The cook lowers a loaded spit, up to 25 kg, onto the end of a drive shaft. This part must catch the spit's foot and turn it.

Heights are from the top of a 100 mm round cap that turns with the shaft, on their common axis.
- Shaft end: 20 mm across, stands 2 mm above the cap. The spit rests on it.
- Spit: 12 mm square bar whose foot tapers to 6 mm square over its last 5 mm.
- Torque: up to 7 N m, when a knife pushes along the meat's edge.
- The spit comes out sideways under its top support, with its foot no higher than 20.5.
- It may arrive a few millimetres off centre and at any angle.
- Meat juice runs down the spit and must not stand round its foot. It is washed daily.
- It is fixed to the cap for good. 1,500 a year.

The spit must leave sideways with its foot at 20.5, so the rim has to be lower: I make it 17 mm high, which leaves 3.5 mm. It is turned from 304 stainless bar, 24 mm across, and welded to the cap.

A recess in the bottom, 20.2 mm wide and 2 mm deep, drops over the shaft's end and centres the part. Above it is a 12.2 mm square, 0.2 mm larger than the spit. A 12.8 mm hole is drilled first, so the broach cuts only the corners, and it goes right through, since a broach cannot stop at a floor. At the corners 3.4 mm of wall remains.

The mouth is countersunk to 19 mm. With the spit's 6 mm foot that forgives several millimetres. It does not take the spit at any angle by itself, though. The taper's corners lean 40 degrees from upright and the countersink 45, so a spit more than about a degree out of line comes to rest with its corners on the countersink's lower edge and its foot about 9 mm above the shaft's end. Turning into line would lower it by only 0.4 mm on the way, too little to overcome friction. The cook must turn it by hand, a quarter turn at most, until it drops onto the shaft, and the instructions must say so.

A 3 mm hole at the level of the shaft's end lets juice out onto the cap.

CAD program (CadQuery, mm):

```python
"""Drive socket. Sits over the shaft's end. Its square goes right through, from a countersunk mouth."""

import cadquery as cq

SPIT_Z = 182
CAP_HOLE = 20.2
CAP_Z = 180
BOSS_D = 24
BOSS_H = 17
SOCKET_W, SOCKET_PILOT, SOCKET_MOUTH, WEEP_D = 12.2, 12.8, 19, 3

SOCKET_FLOOR = SPIT_Z - CAP_Z
SOCKET_SEAT = [(CAP_HOLE / 2, 0), (CAP_HOLE / 2, SOCKET_FLOOR), (SOCKET_PILOT / 2, SOCKET_FLOOR)]
SOCKET_LEAD = [(SOCKET_MOUTH / 2, BOSS_H), (SOCKET_PILOT / 2, BOSS_H - (SOCKET_MOUTH - SOCKET_PILOT) / 2)]
WEEP_Z = SOCKET_FLOOR + WEEP_D / 2

socket = (
    cq.Workplane("XZ")
    .polyline([(BOSS_D / 2, 0), (BOSS_D / 2, BOSS_H), *SOCKET_LEAD, *SOCKET_SEAT[::-1]])
    .close()
    .revolve(360, (0, 0, 0), (0, 1, 0))
)
socket = socket.cut(cq.Workplane("XY").rect(SOCKET_W, SOCKET_W).extrude(BOSS_H))

# lets juice out onto the cap
weep = cq.Workplane("XZ").center(0, WEEP_Z).circle(WEEP_D / 2).extrude(-BOSS_D)
socket = socket.cut(weep)

result = socket
```
